At the lower end of a gantry's vertical ram we need a piece that closes the tube and carries the tool flange. The tube is 190.5 × 177.8 mm outside, with a 5 mm wall and 10 mm outer corners. A weld seam runs inside, along the middle of one wide wall; allow 16 × 4 mm for it. The part's outer face stands 6 mm beyond the tube's end. Taken from the tube's centre, the flange has an 80 mm pilot 6 mm long, four M12 screws at ±68 along the wide walls and ±58 the other way, reaching 18 mm in, and an 8 mm dowel at 68 on the side opposite the seam. The flange must sit square to the rails on the ram. The 100 kg load pulls with up to 3.2 kN down and 1.1 kN sideways. Yearly need: 25.

The flange has to be centred, clocked and square, on the end of a welded tube that is none of these. So the foot is cut from S355 plate and bored 80 mm while still loose. That bore centres it in the welding jig. After welding and stress relief, its face is milled square to the rails.

It measures 177.5 × 166.3 mm. It rests on the seam's wall, with a notch for the seam, and clears the other three walls by 1.5 mm, so a tube slightly under size still takes it.

The finished thickness is 18.7 mm. That takes the full 18 mm of the M12 screws and leaves 12.7 mm inside the tube, with 6 mm standing out for the weld. Three-quarter inch plate, 19.05 mm, would leave only 0.35 mm to mill. That is too little: a ram that has bowed by 1 mm over its 1770 mm tilts the face by 4 × 1 / 1770 × 166.3 = 0.38 mm. The foot is therefore cut from 22 mm plate, and welded in with the extra 3.3 mm standing out, to be milled away. The dowel hole, 12 mm deep, and the bore's 1 mm lead-in are cut after that, since the milling would shorten the one and remove the other. Four 5.5 mm holes are for tooling.

The model, in CadQuery:

```python
"""Ram foot. Bored as a loose piece, and centred by its bore in the welding jig; its face is then milled square to the rail seats.
Drawn upside down on the tube's centre line: z = 0 is the inner face, the flange's face is at z = 18.7, and the seam lies toward -y."""

import cadquery as cq

LEAD_IN = 1

RAM_W, RAM_DEPTH, RAM_WALL, RAM_CORNER = 190.5, 177.8, 5, 10
RAM_FOOT_T = 18.7  # as milled, after welding; the dowel hole and the bore's lead-in are cut after that
PLUG_GAP, SEAM_W, SEAM_H = 1.5, 16, 4  # plates in a tube's bore are cut to its measured size, less this gap and its seam
TOOL_PILOT = 80

TOOL_SCREW = 12
CLEARANCE_M5 = 5.5  # ISO 273
POINT_SLOPE = 0.3  # height of a 118 degree drill point, in diameters

# A plate in a tube's bore lies on the wall with the seam, and clears the other three.
floor = RAM_DEPTH / 2 - RAM_WALL
x = RAM_W / 2 - RAM_WALL - PLUG_GAP
half = [(SEAM_W / 2 - SEAM_H, SEAM_H - floor), (SEAM_W / 2, -floor), (x, -floor), (x, floor - PLUG_GAP)]
outline = half + [(-px, py) for px, py in half[::-1]]

piece = (
    cq.Workplane("XY")
    .polyline(outline).close()
    .extrude(RAM_FOOT_T)
    .faces(">Z").workplane(origin=(0, 0, 0))
    .hole(TOOL_PILOT)
    .faces(">Z").edges("%CIRCLE").chamfer(LEAD_IN)
    .edges("|Z and (<X or >X)").fillet(RAM_CORNER - RAM_WALL + 2)
)

piece = (
    piece.faces(">Z").workplane(origin=(0, 0, 0))
    .rarray(2 * 68, 2 * 58, 2, 2)
    .hole(TOOL_SCREW)
    .faces(">Z").workplane(origin=(0, 0, 0))
    .rarray(2 * 40, 2 * 62, 2, 2)
    .hole(CLEARANCE_M5)
)

# with the pilot it lets the flange go on one way only
d, depth, lead_in = 8, 12, 0.5
dowel = (
    cq.Workplane("XZ", origin=(0, 68, RAM_FOOT_T))
    .polyline([
        (0, 0),
        (d / 2 + lead_in, 0),
        (d / 2, -lead_in),
        (d / 2, -depth),
        (0, -depth - d * POINT_SLOPE),
    ])
    .close()
    .revolve(360, (0, 0, 0), (0, 1, 0))
)

result = piece.cut(dowel)
```
